A motor crank raises the arms of a coin-eating toy by pushing up on this lever, which also locks the right arm to a steel pivot rod. Taking the pivot axis at the arm's inner face as datum, the arm has 2.4 mm holes at 13.5 and 19.5 forward, the rod comes in from the body as a 3 mm square that ends 1.5 from the arm, and the body wall is 12.5 away and needs 0.5 of end play; the crank turns 29.75 ahead and 5 below, its foot of 19 mm radius occupies the band 1.5 to 8 from the arm, and it must lift the arms from 22° below level to about 39° above. The crank pushes with about 1 N, but a hand under the tray's end can put 1.7 N m between arm and rod; 20,000 a year, dry rooms, and the rod must come out again.

The crank rubs here on every coin, so I mould it in acetal, which needs no grease. The body is a round-ended bar 7 wide and 5.5 thick, centred from the pivot to the second screw at 19.5. With the crank's 19 mm foot under that end, sides of 30.2, 19.5 and 22.5 put the arms 39° above level.

A 6 mm sleeve ends 12 mm from the arm, which leaves the end play. Its square seat is a push fit only over the innermost 2.5 mm and flares outward, so a hand can push the rod home. A 1.8 hole in the floor lets it be pushed out again. Pockets leave a 1.8 web and keep the walls even.

The seat is the weak spot. If it took the 1.7 N m, the square would bear about 54 MPa even if all 10.5 mm shared the load, and the snug part more, so it would bruise. On its 2.5 mm alone that is 227 MPa, over three times acetal's yield of about 65. With an upper stop only at the rod's far end, the hand's load would have to cross this seat. So the lever has a stop of its own: a 6.2 mm peg at 13.5 forward, reaching 15 from the arm into the body wall. It stays within the bar's outline, clear of the crank's foot, and leaves room for a 0.3 radius at its root. The peg takes the 1.7 N m as 126 N, with about 47 MPa at its root, and spares the seat.

I ask the body wall's designer for an arc slot 6.8 wide, 13.5 from the pivot, which stops the arms at the same 46° above level as the far stop and leaves the peg clear at 22° below. If the far stop meets 0.2 mm sooner, the 4 mm rod winds by less than 1° and brings the seat about 0.28 N m, which is 38 MPa on the snug part.

The model, in build123d:

```python
"""Arm lever. The right one, which the crank lifts; its peg meets the upper stop."""

from math import radians, tan
from build123d import *

PILOT_D = 1.8
T = 2.5
PLAY = 0.2
LEAD_IN = 0.4
WIDTH = 75
INSET = 3
WALL_X = WIDTH / 2 - INSET  # outer face of the side walls
DRAFT = 0.6
CORE_W = 3
LEVER_SLOT_W = 1.2
LEVER_WEB = 1.8
ARM_X = 47
LEVER_HOLES, LEVER_W, LEVER_T, END_PLAY = (-13.5, -19.5), 7, 5.5, 1
SLEEVE_D = 6
SQUARE = 3
SQUARE_R = 0.4
ROD_GRIP, SEAT_LAND, SEAT_FLOOR = 0.02, 2.5, 1.5  # a push fit over the last part of each seat
PEG_D = 6.2  # leaves room on the bar for the fillet at its root


def rod_square(play=0):
    """The section of the rod's ends, or of their seats."""
    with BuildSketch() as section:
        RectangleRounded(SQUARE + play, SQUARE + play, SQUARE_R + play / 2)
    return section.sketch


def lever_slot():
    """The room of the slot between a lever's screws, which keeps its walls even"""
    with BuildPart() as room:
        with BuildSketch():
            with Locations((sum(LEVER_HOLES) / 2, 0)):
                SlotOverall(LEVER_W - CORE_W, LEVER_SLOT_W, rotation=90)
        extrude(amount=LEVER_T - LEVER_WEB, taper=DRAFT)
    return room.part


width = LEVER_W
sleeve = SLEEVE_D
peg = True  # takes a hand's load, which would bruise the rod's seat

length, peg_end = ARM_X - WALL_X - END_PLAY / 2, ARM_X - WALL_X + T
with BuildPart() as body:
    with BuildSketch():
        SlotCenterPoint((LEVER_HOLES[1] / 2, 0), (0, 0), width)
    extrude(amount=LEVER_T, taper=DRAFT)
    with BuildSketch(Plane.XY.offset(LEVER_T)):
        Circle(sleeve / 2)
    extrude(amount=length - LEVER_T, taper=DRAFT)
    if peg:
        with BuildSketch(Plane((LEVER_HOLES[0], 0, LEVER_T))):
            Circle(PEG_D / 2)
        extrude(amount=peg_end - LEVER_T, taper=DRAFT)
        fillet(body.edges().group_by(Axis.Z)[-1], LEAD_IN)
    fillet(body.edges().filter_by_position(Axis.Z, LEVER_T, LEVER_T).filter_by(lambda edge: edge.is_closed), (width - sleeve) / 2 - PLAY)
    if peg:  # cored
        with BuildSketch(Plane((LEVER_HOLES[0], 0, peg_end))):
            Circle(CORE_W / 2)
        extrude(amount=LEVER_T - peg_end, taper=DRAFT, mode=Mode.SUBTRACT)
    with BuildSketch(Plane.XY.offset(LEVER_T)):  # keeps the walls even
        with Locations((LEVER_HOLES[0] / 2, 0)):
            SlotOverall(-LEVER_HOLES[0] - width - PLAY, CORE_W)
    extrude(amount=LEVER_WEB - LEVER_T, taper=DRAFT, mode=Mode.SUBTRACT)
    add(lever_slot(), mode=Mode.SUBTRACT)
    flare = 2 * (length - SEAT_FLOOR - SEAT_LAND) * tan(radians(DRAFT))
    seat = ((SEAT_FLOOR, -ROD_GRIP), (SEAT_FLOOR + SEAT_LAND, -ROD_GRIP), (length, flare - ROD_GRIP))
    loft([Pos(Z=z) * rod_square(play) for z, play in seat], ruled=True, mode=Mode.SUBTRACT)  # the rod's seat
    Hole(PILOT_D / 2)  # steadies the core pin, and lets the rod be pushed out
    with Locations(*[(x, 0) for x in LEVER_HOLES]):
        Hole(PILOT_D / 2)

result = body.part
```
